In a robot's lift, a crank pulls a lever through one rod with 5.3 kN; the load never pushes it. Pin centres are 426 mm apart. At the crank there is a spherical bearing, 30 mm outside and 10 mm wide at its outer ring, which absorbs small errors of line. At the lever a 16 mm pin runs in a plain bush, 18 mm outside and 12 mm long, between washers that stand 13.2 mm apart. The rod is passed endways through a wall slot 22 mm wide and 94 mm high, and works in it. It makes about 45° of swing at the lever with every lift, indoors and without grease. One per robot, 150 a year.

A pull without push means no buckling, so a flat bar is enough. I laser cut it from 12 mm S355. That matches the bush's length and leaves 0.6 mm to each washer.

The bar is 20 mm wide. The lever's eye has a 16 mm radius round an 18 mm bore, so 2 × 7 × 12 = 168 mm² carries the pull at 32 MPa. The crank's eye has a 23 mm radius, 8 mm of steel round the bearing. At 46 mm high and 12 mm thick it passes through the slot.

The bores set the lift's height and must be parallel, so both are milled in one set-up. Two 5.5 mm holes, 45 mm from the pins, hold the bar in the fixture; the section left there carries 30 MPa. The bearing's bore is 0.03 mm under its ring for a press fit. Each bore has a lead-in on one side only. The rod is blackened.

CAD program (CadQuery, mm):

```python
"""Connecting rod."""

import math
import cadquery as cq

HEAVY = 12
STROKE = 60
LEVER = 78
LINK_Y = 150
CRANK_Y = -348
EYE_R = 16
BUSH_D = 18
BALL_JOINT = (17, 30, 14, 10)  # GE 17: bore, outside, inner and outer width
TIGHT = 0.03
LEAD_IN = 0.5
CLEAR = {3: 3.4, 4: 4.5, 5: 5.5, 6: 6.6, 8: 9, 10: 11}
REACH = math.sqrt(LEVER**2 - (STROKE / 2) ** 2)
SHAFTS_Y = [-LINK_Y - REACH, LINK_Y - REACH]
ROD_Y = (CRANK_Y + STROKE / 2, SHAFTS_Y[1] + STROKE / 2)
ROD_HOLDS = [(45, 0), (ROD_Y[1] - ROD_Y[0] - 45, 0)]


def link(length, far_radius, far_bore):
    """A bar with a bush's bore at the origin and a second eye along x."""
    bar = (
        cq.Workplane("XY")
        .box(length, 1.25 * EYE_R, HEAVY)
        .translate((length / 2, 0, 0))
        .union(cq.Workplane("XY").circle(EYE_R).extrude(HEAVY / 2, both=True))
        .union(cq.Workplane("XY").center(length, 0).circle(far_radius).extrude(HEAVY / 2, both=True))
    )
    for d, x in ((BUSH_D, 0), (far_bore, length)):
        bar = (
            bar.faces(">Z")
            .workplane(origin=(0, 0, 0))
            .pushPoints([(x, 0)])
            .cskHole(d, d + 2 * LEAD_IN, 90)
        )
    return bar


rod_bar = (
    link(ROD_Y[1] - ROD_Y[0], BALL_JOINT[1] / 2 + 8, BALL_JOINT[1] - TIGHT)
    .faces(">Z")
    .workplane(origin=(0, 0, 0))
    .pushPoints(ROD_HOLDS)
    .hole(CLEAR[5])  # for the boring fixture's screws
)

result = rod_bar
```
